The left arm of a toy robot is a hollow shell in two halves; this is the rear one. Datum: the shoulder pivot, with x along the arm, y up and z forward from the plane where the halves meet.

- The shoulder is a ball of 9 mm radius about the pivot.
- A drive lever, 6.4 mm wide and reaching back to z = −3.1, enters from the shoulder at 5.7 degrees above x. Its eye, 16.6 mm out, is 3 mm thick, centred on z = 0, and must be clamped. Behind the eye it has a 7.5 mm pocket.
- The front half has 4.6 mm bosses for 2.2 × 6.5 mm screws at the eye and at (36, 1.5), ending at z = −2.5.
- The hand's neck, 7.4 mm wide and 4.4 deep, leaves at (45.5, −0.8), tilted down 10 degrees. A wider flange behind it must be trapped.
- The arm's clutch gives way at 50 N mm, and the toy falls 0.9 m.
- Yearly number: 200,000.

Two screws close the arm, and they also clamp the lever and trap the hand, so neither needs a fastener of its own. The half is moulded in white ABS with a 1.6 mm wall, which gives a finished surface without paint.

The outside is built from rounded pads for upper arm, elbow and forearm, 8.4, 6.8 and 9.4 mm deep. The shoulder end is hollowed to 9.5 mm radius and so clears the ball by 0.5.

Each screw runs in a tube that ends at z = −1.5. At the lever this end bears on the eye. The front bosses sit 1 mm deep in the tubes, which lines up the halves, so the seam can be plain. The screw heads bear on 1.4 mm of material at the bottom of their wells.

Notches in the rim let the lever in with 0.05 mm to spare and the hand's neck out with 0.1. Two panels, sunk 0.3 mm, decorate the outside.

CAD program (build123d, mm):

```python
"""Left arm rear."""

from functools import cache
from math import atan2, cos, degrees, hypot, radians, sin, tan
from build123d import *

FRONT, REAR = 1, -1
WALL = 1.6  # shells
RIB = 1.2  # walls of the screw tubes
PLATE = 1.4  # floors and flat plates
LINING = 0.5  # ribs and bosses run out this far under the skin
DRAFT, PIN_DRAFT, NOTCH_DRAFT = 1.0, 0.6, 3.0
GAP = 0.1  # between mouldings that lie in each other
PANEL_DEPTH = 0.3
PILOT, CLEAR, BOSS, POCKET = 1.8, 2.5, 4.6, 4.8
CUP = 1.0  # a boss sits this deep in the screw tube that meets it
SHOULDER = (34.7, 85)
SHOULDER_R = 9
LEVER = 3  # thickness of the lever's eye
ARM_POSE = -17
UPPER_ARM = [(10.6, -4.8), (17, -6.5), (25.6, -6.6), (23.4, 10.8), (3.4, 12)]
FOREARM = [(27.2, -7.6), (35.5, -9.2), (44.4, -6.6), (46.5, 5), (37, 10.8), (24.2, 15)]
ELBOW = [(19, -4.8), (33, -4.8), (31, 9.4), (19, 9.4)]
UPPER_ARM_DEPTH, ELBOW_DEPTH, FOREARM_DEPTH = 8.4, 6.8, 9.4
ARM_PANELS = [[(13, -9), (22.2, -9), (20.6, 5.6), (10.8, 6.2), (12.6, 0.5)], [(30.8, -11), (39.4, -11), (41.4, 2.6), (30.8, 6.8)]]  # sunk in the outside, and running round the arm's lower side
ARM_SCREW_RUN, FOREARM_SCREW, LIMB_JOINT_Z = 16.6, (36, 1.5), -LEVER / 2 - CUP
ARM_LEVER_HALF, ARM_LEVER_Z = 3.2, {FRONT: 3.7, REAR: 3.1}  # half width, and the depth to each side of the seam
WRIST = Pos(45.5, -0.8) * Rot(0, 0, -10)
WRIST_NECK = (3.8, 4.4)
SECTOR_TEETH = 16
ARM_PIN = (20, 75.2)
FORK_RUN, FORK_DROP = SHOULDER[0] - ARM_PIN[0], SHOULDER[1] - ARM_PIN[1]
FORK_ANGLE = degrees(atan2(FORK_DROP, FORK_RUN))
FLUTES = SECTOR_TEETH
ARM_LEVER_WAY = FORK_ANGLE - 2 * 360 / FLUTES  # two of the clutch's 16 steps, 45 degrees, below the line from its drive pin through the shoulder


def slope(angle):
    return tan(radians(angle))


def around(centre, radius, angle):
    return centre[0] + radius * cos(radians(angle)), centre[1] + radius * sin(radians(angle))


def each(value, count):
    return list(value) if isinstance(value, (list, tuple)) else [value] * count


def inset(points, by):
    """An anticlockwise polygon with each side moved inward."""
    count = len(points)
    sides = []
    for k, shift in enumerate(each(by, count)):
        (x0, y0), (x1, y1) = points[k], points[(k + 1) % count]
        length = hypot(x1 - x0, y1 - y0)
        a, b = (y0 - y1) / length, (x1 - x0) / length
        sides.append((a, b, a * x0 + b * y0 + shift))
    return [((c * e - b * f) / (a * e - b * d), (a * f - c * d) / (a * e - b * d)) for (a, b, c), (d, e, f) in zip(sides[-1:] + sides, sides)]


def rounded(points, radii, z=0):
    """The wire of a polygon with round corners at height z."""
    corners = [Vector(*p, z) for p in points]
    arcs = []
    for k, radius in enumerate(each(radii, len(corners))):
        here = corners[k]
        back, on = corners[k - 1] - here, corners[(k + 1) % len(corners)] - here
        reach = min(radius / slope(back.get_angle(on) / 2), 0.48 * back.length, 0.48 * on.length)
        arcs.append(Edge.make_tangent_arc(here + back.normalized() * reach, -back, here + on.normalized() * reach))
    return Wire([edge for arc, after in zip(arcs, arcs[1:] + arcs) for edge in (arc, Edge.make_line(arc @ 1, after @ 0))])


def prism(points, root, tip, draft=DRAFT, corner=0):
    """A polygon, given at the tip, that widens toward its root."""
    grow = abs(tip - root) * slope(draft)
    levels = [(inset(points, -grow), root, grow), (points, tip, 0)]
    if corner:
        return Solid.make_loft([rounded(p, [r + more for r in each(corner, len(p))], z) for p, z, more in levels], ruled=True)
    return Solid.make_loft([Wire.make_polygon([(*q, z) for q in p]) for p, z, _ in levels], ruled=True)


def oblong(x0, x1, y0, y1):
    (x0, x1), (y0, y1) = sorted((x0, x1)), sorted((y0, y1))
    return [(x0, y0), (x1, y0), (x1, y1), (x0, y1)]


def slab(x0, x1, y0, y1, root, tip, draft=DRAFT, corner=0):
    return prism(oblong(x0, x1, y0, y1), root, tip, draft, corner)


def block(x0, x1, y0, y1, z0, z1):
    return Solid.make_box(abs(x1 - x0), abs(y1 - y0), abs(z1 - z0), Plane((min(x0, x1), min(y0, y1), min(z0, z1))))


def post(at, root, tip, d, draft=PIN_DRAFT):
    """A boss or a core pin along Z, d across at its tip."""
    base, length = Plane((*at, root), x_dir=(1, 0, 0), z_dir=(0, 0, tip - root)), abs(tip - root)
    return Solid.make_cone(d / 2 + length * slope(draft), d / 2, length, base) if draft else Solid.make_cylinder(d / 2, length, base)


def facing(solid, way):
    return solid if way == FRONT else solid.mirror(Plane.XY)


def united(first, *others):
    return first.fuse(*others).solid()


def pad(points, depth, rounds, corners, t=0):
    """Half of a cushion on a polygon: its sides curve in by rounds to a flat top. t gives the room inside a wall."""
    count, sections = len(points), []
    for step in range(7):
        turn = radians(step * 14.5)
        z = (depth - t) * sin(turn) / sin(radians(87))
        ins = [t + z * slope(2) + max(r - t / 2, r / 3) * (1 - cos(turn)) for r in each(rounds, count)]
        radii = [max(r - (ins[k] + ins[k - 1]) / 2, min(r, 1.5) - t / 2) for k, r in enumerate(each(corners, count))]
        sections.append(rounded(inset(points, ins), radii, z))
    return Solid.make_loft(sections)


def lining(skin, way):
    """The room that ribs and bosses may fill: all under the skin, and all beyond the seam."""
    return united(skin(way, LINING), block(-90, 90, -60, 190, 0, -way * 45))


def screw_boss(at, joint, root):
    return post(at, root, joint, BOSS)


def pilot(at, mouth, bottom):
    return post(at, mouth, bottom, PILOT - 2 * abs(bottom - mouth) * slope(PIN_DRAFT))


def screw_tube(at, joint, root):
    return post(at, root, joint + CUP, POCKET + 2 * RIB, DRAFT)


def screw_pocket(at, joint, root, t=0):
    """The well that a screw is driven down, from the rear."""
    return post(at, root, joint - PLATE + t, POCKET + 2 * t, DRAFT)


def screw_way(at, joint, root):
    return [screw_pocket(at, joint, root), post(at, joint + 1, joint - 2, CLEAR, 0), post(at, joint + CUP + 0.01, joint, BOSS + 2 * GAP, 5)]


@cache
def arm_skin(way, t=0):
    upper = pad(UPPER_ARM, UPPER_ARM_DEPTH, [2.4, 2.6, 0.9, 4, 0.6], [1.6, 10, 3, 2, 1.4], t)
    elbow = pad(ELBOW, ELBOW_DEPTH, [2.5, 0.5, 3, 0.5], 1.6, t)
    forearm = pad(FOREARM, FOREARM_DEPTH, [3, 3, 1, 3.6, 4, 1], [2.4, 14, 2, 2, 30, 2.4], t)
    cup = post((0, 0), 12, -1, 2 * (SHOULDER_R + 0.5 + t), DRAFT)
    return facing(united(upper, elbow, forearm).cut(cup).solid(), way)


ARM_LEVER = Rot(0, 0, ARM_LEVER_WAY - ARM_POSE)
ARM_SCREWS = [around((0, 0), ARM_SCREW_RUN, ARM_LEVER_WAY - ARM_POSE), FOREARM_SCREW]


def arm_notches(way):
    wide, deep = WRIST_NECK
    return [
        ARM_LEVER * slab(7, 12.2, -ARM_LEVER_HALF - 0.05, ARM_LEVER_HALF + 0.05, -way, way * (ARM_LEVER_Z[way] + 0.05), NOTCH_DRAFT),
        WRIST * slab(-3, 2, -wide, wide, -way, way * (deep + GAP), NOTCH_DRAFT),
    ]


def limb_shell(skin, way, screws, depth, fittings=()):
    """A hollow half with its screw bosses (front) or screw tubes (rear)."""
    fastening = screw_boss if way == FRONT else screw_tube
    with BuildPart() as shell:
        add(skin(way))
        add(skin(way, WALL), mode=Mode.SUBTRACT)
        add(Part() + [*(fastening(at, LIMB_JOINT_Z, way * 14) for at in screws), *fittings] & lining(skin, way))
        for at in screws:
            add([pilot(at, LIMB_JOINT_Z, depth - WALL)] if way == FRONT else screw_way(at, LIMB_JOINT_Z, -14), mode=Mode.SUBTRACT)
    return shell.part


@cache
def arm_shell(way):
    fittings = [post(ARM_SCREWS[0], 14, LEVER / 2 + 0.03, BOSS + 1.4)] if way == FRONT else []  # bears on the lever's eye
    with BuildPart() as shell:
        add(limb_shell(arm_skin, way, ARM_SCREWS, UPPER_ARM_DEPTH, fittings))
        add(arm_notches(way), mode=Mode.SUBTRACT)
        for outline in ARM_PANELS:
            add(prism(outline, way * 12, 0, 2, 0.6).cut(arm_skin(way, PANEL_DEPTH)), mode=Mode.SUBTRACT)
    return shell.part


result = arm_shell(REAR)
```
